We need an end-stop buffer for a robot's elbow joint. Two go in each arm, 800 a year.

A steel block on the other link strikes it square at up to 95 J, and the motor can then lean on it with 5.8 kN. Take the contact plane as datum. The buffer lies on a milled floor and backs against a wall 36 mm behind that plane. The wall is 16 mm high, in a pocket 38 mm wide with 5.5 mm corner radii. One M5 thread sits in the floor on the centreline, 27 mm behind the contact plane. The striking block is 26 mm wide, with 5 mm corner radii, and sweeps from 2 mm above the floor upward. The other link passes 19 mm above the floor.

Expect grease and splashed water. The buffer must recover after each hit.

The buffer has to absorb 95 J and spring back, so it is a solid block of polyurethane, 60 Shore D. At 800 a year it is sawn from bar and milled; a mould would not pay.

It is 36 mm long, to fill the space between contact plane and wall, so the wall takes the blow and the screw only holds the block down. Its 26 mm width matches the striker and stays on the 27 mm of flat wall between the pocket's corner radii. At 17 mm high it clears the passing link by 2 mm and meets the striker over 15 mm. Between its corner radii the striker is flat for 16 mm, so the motor's push is at most 5,800 / (16 × 15) = 24 MPa.

The M5 screw sits in a 9.5 mm counterbore, 8 mm deep, so its head lies 3 mm below the top. That leaves 22 mm of unbroken material in front of the counterbore to compress. Energy taken is about 6 J per cm³; a drop test should confirm it.

The part in build123d (millimetres):

```python
"""Axis buffer."""

import math
from typing import NamedTuple
from build123d import *

class Holes(NamedTuple):
    way: str
    mouth: float
    points: list
    d: float
    depth: float
    kind: str = "clear"  # clear, tapped (through), blind (tapped), reamed (through) or dowel (reamed, blind)
    sink: tuple = ()  # counterbore or spot face: diameter, and height above the mouth
    cone: float = 0  # diameter of a countersink
    duct: float = 0  # how deep the drill goes, where it makes a duct


def polar(r, angle, u=0, v=0):
    return (u + r * math.cos(math.radians(angle)), v + r * math.sin(math.radians(angle)))


PITCH = {3: 0.5, 4: 0.7, 5: 0.8, 6: 1, 8: 1.25, 10: 1.5, 12: 1.75}
CLEAR = {3: 3.4, 4: 4.5, 5: 5.5, 6: 6.6, 8: 9, 12: 13.5}
DRILL_POINT = 140
AXIS_BUFFER = (36, 26, 17)
AXIS_BUFFER_HOLE = Holes("+Z", 9, [(27, 0)], CLEAR[5], 9, sink=(9.5, AXIS_BUFFER[2] - 9))
CUT = Mode.SUBTRACT


def sign(way):
    return -1 if way[0] == "-" else 1


def spot(way, h, u=0, v=0):
    point = [u, v]
    point.insert("XYZ".index(way[-1]), h)
    return Vector(point)


def facing(way, h, u=0, v=0, turn=0):
    """A place whose z looks that way, and whose x is turned from u toward v."""
    return Plane(spot(way, h, u, v), x_dir=spot(way, 0, *polar(1, turn)), z_dir=spot(way, sign(way))).location


def corners(points):
    """A closed path through corners. Each step of a path is (end, a point half way along its arc, or None for a line)."""
    path = []
    for k, corner in enumerate(points):
        here, size = Vector(corner[:2]), corner[2] if len(corner) > 2 else 0
        if not size:
            path.append((here, None))
            continue
        back, ahead = ((Vector(points[i % len(points)][:2]) - here).normalized() for i in (k - 1, k + 1))
        half = math.radians(back.get_angle(ahead)) / 2
        leg = size / math.tan(half) if size > 0 else -size
        middle = here + (back + ahead).normalized() * size * (1 / math.sin(half) - 1) if size > 0 else None
        path += [(here + back * leg, None), (here + ahead * leg, middle)]
    return path


def oblong(u0, u1, v0, v1, r=0, grow=0):
    r = r and max(r + grow, 0.5)
    return corners([(u0 - grow, v0 - grow, r), (u1 + grow, v0 - grow, r), (u1 + grow, v1 + grow, r), (u0 - grow, v1 + grow, r)])


def sketch(path, axis="Z", h=0):
    edges = []
    for (start, _), (end, middle) in zip(path[-1:] + path, path):
        a, b = spot(axis, h, start.X, start.Y), spot(axis, h, end.X, end.Y)
        if (b - a).length > 1e-6:
            edges.append(Edge.make_line(a, b) if middle is None else Edge.make_three_point_arc(a, spot(axis, h, middle.X, middle.Y), b))
    return Face(Wire(edges))


def prism(axis, path, h0, h1, mode=Mode.ADD):
    extrude(sketch(path, axis, h0), abs(h1 - h0), dir=spot(axis, math.copysign(1, h1 - h0)), mode=mode)


def drill_size(h):
    return {"tapped": round(h.d - PITCH.get(h.d, 0) + 0.01, 1), "blind": round(h.d - PITCH.get(h.d, 0) + 0.01, 1), "reamed": h.d - 0.2, "dowel": h.d - 0.2}.get(h.kind, h.d)


def drill_depth(h):
    """To the end of the drill's full diameter."""
    return h.duct or h.depth + {"blind": 2.5 * PITCH.get(h.d, 0), "dowel": 1}.get(h.kind, 0)


def drilled(*sets):
    tools = []
    for h in sets:
        r, core, end = h.d / 2, drill_size(h) / 2, drill_depth(h)
        top = [(0, h.sink[1]), (h.sink[0] / 2, h.sink[1]), (h.sink[0] / 2, 0), (r, 0)] if h.sink else [(0, 0), (h.cone / 2, 0), (r, r - h.cone / 2)] if h.cone else [(0, 0), (r, 0)]
        point = [(core, -h.depth), (core, -end), (0, -end - core / math.tan(math.radians(DRILL_POINT / 2)))] if end > h.depth else [(0, -end)]
        tool = Solid.revolve(sketch(corners([*top, (r, -h.depth), *point]), "Y"), 360, Axis.Z)
        tools += [place * tool for place in mouths(h)]
    add(tools, mode=CUT)


def mouths(h, lift=0):
    return [facing(h.way, h.mouth + sign(h.way) * lift, *p) for p in h.points]


def buffer_outline():
    length, width, _ = AXIS_BUFFER
    return oblong(0, length, -width / 2, width / 2, 2)


outline = buffer_outline()
thickness = AXIS_BUFFER[2]
holes = [AXIS_BUFFER_HOLE]
windows = ()

with BuildPart() as piece:
    prism("Z", outline, 0, thickness)
    for window in windows:
        prism("Z", window, 0, thickness, CUT)
    if holes:
        drilled(*holes)

result = piece.part
```
